Inside the elbow of our welding robot, the torch cable passes through a reducer whose input spins at 3,600 rpm. I need a fixed liner that keeps the two apart and leaves at least 48 mm clear for a 45 mm cable bundle.

Measure forward from the rear face of the elbow's cover. The cover has a 54.1 mm bore, 9 mm long, and four M4 threads on a 66 mm circle at 45°; its flat face is 80 mm across. From 36 to 108 mm the turning parts have a 55 mm bore. From 109 to 117 mm a rubber lip seal for a 52 mm shaft turns round the liner at up to 72 rpm, its lip at 111 mm. At 117 mm the turning shaft closes in to 52 mm. The liner goes in from the rear. Dust comes through with the cable. Quantity: 1,500 a year.

The space is thin: 55 mm of turning bore outside and 48 mm of cable room inside. The tube is 53 mm outside and 50 mm inside, so it has a 1.5 mm wall and 1 mm of air to the spinning parts.

It is turned from 6061-T6 tube. The seal's lip rubs at π × 52 mm × 72/60 = 0.2 m/s with dust about, which would wear bare aluminium, so the tube is hard anodised 25 µm thick.

At the rear a 76 mm flange, 4 mm thick, takes the four M4 screws. Ahead of it a 54 mm spigot, 9 mm long, centres the tube in the cover with 0.1 mm of play. At the front the outside steps down to 52 mm for the lip, and its end tapers to 51 mm. That alone doesn't keep it from cutting the seal: the free lip is 1 mm or more smaller than its 52 mm shaft and needs a lead-in to about 48 mm, for which the 50 mm bore leaves no metal. So the tube must go in with a smooth, greased plug in its front end, which tapers from 51 to 48 mm and is then pulled out forward through the turning shaft. The tube stops at 116.5 mm, 0.5 mm short of the turning shaft. The rear mouth opens to 52 mm to spare the cable.

The part in OpenSCAD (millimetres):

```openscad
// Torch tube. z points forward, and the rear face of the elbow's cover is at z = 40.

$fn = 192;
eps = 0.5;

M4_CLEARANCE = 4.5;

CASE_Y = -102;
CASE_DEPTH = 62;
TUBE_SEAL = 52;
TUBE_PCD = 66;
TUBE_FACE = -(CASE_Y + CASE_DEPTH);
FLANGE = 4;

// [diameter, level]
TORCH_TUBE = [
    [52, TUBE_FACE - FLANGE],
    [76, TUBE_FACE - FLANGE],
    [76, TUBE_FACE],
    [54, TUBE_FACE],
    [54, TUBE_FACE + 9],
    [53, TUBE_FACE + 10],
    [53, 144],
    [TUBE_SEAL, 146],
    [TUBE_SEAL, 155],
    [51, 156.5],
    [50, 156.5],
    [50, TUBE_FACE - 3]
];

// Revolves [diameter, level] about z.
module turned(profile) {
    rotate_extrude()
        polygon([for (p = profile) [p[0] / 2, p[1]]]);
}

module bolt_circle(pcd, n, start = 0) {
    for (k = [0 : n - 1])
        rotate([0, 0, start + 360 * k / n])
            translate([pcd / 2, 0, 0])
                children();
}

difference() {
    turned(TORCH_TUBE);
    translate([0, 0, TUBE_FACE - FLANGE - eps])
        bolt_circle(TUBE_PCD, 4, 45)
            cylinder(d = M4_CLEARANCE, h = FLANGE + 2 * eps);
}
```
